- Job: keeps room light out of a spectrophotometer's cuvette compartment, where the lift-off shell meets the compartment's rim.
- Datum: centre of the rim, with y to the back.
- Rim: upright edges of 1 mm sheet, 125 mm wide and 259 mm long outside.
- Shell: a flat ceiling 2 mm above the rim. It is nearly 138 mm wide and ends at y = -131.5.
- A collar hangs from the ceiling inside the rim: 117 x 249 mm, corner radius 5, centred at y = -1.5.
- The seal stays on the shell, which is lifted off at each lamp change.
- Surroundings: 10 to 35 °C, ethanol vapour.
- 1,000 a year.

The seal has to close a 2 mm gap on a thin edge, again and again, without holding the shell up. Soft black closed-cell foam does that. At 3 mm thick, the rim sinks 1 mm into it, a third of its thickness.

It is one flat ring, die-cut with an adhesive back, so there is no joint for light to pass. The opening is 117.5 x 249.5 mm with 5 mm corners: it slips over the collar with about 0.25 mm a side, and the collar places it without a jig.

The outside is 133 x 262 mm. That leaves 4 mm of foam beyond the rim at the sides and 1.5 mm at front and back. More at the front would meet the end of the ceiling, only 0.5 mm further on. The narrowest strip, at the front, is 4.75 mm wide.

CAD program (build123d, mm):

```python
"""Chamber gasket. Here the rim's centre is at y = -68.5, and the face at z = 3 sticks to the shell."""

from build123d import *

CUT = Mode.SUBTRACT
MOUTH_W = 112
MOUTH_L = 244
MOUTH_Y = -70
CHAMBER_W = 125
CHAMBER_FRONT = -198
CHAMBER_BACK = 61
CHAMBER_L, CHAMBER_Y = CHAMBER_BACK - CHAMBER_FRONT, (CHAMBER_FRONT + CHAMBER_BACK) / 2
GASKET_T, GASKET_OUTSIDE, GASKET_INSIDE = 3, (CHAMBER_W + 8, CHAMBER_L + 3, 2), (MOUTH_W + 5.5, MOUTH_L + 5.5, 5)

with BuildPart() as gasket:
    with BuildSketch():
        with Locations((0, CHAMBER_Y)):
            RectangleRounded(*GASKET_OUTSIDE)
        with Locations((0, MOUTH_Y)):
            RectangleRounded(*GASKET_INSIDE, mode=CUT)
    extrude(amount=GASKET_T)

result = gasket.part
```
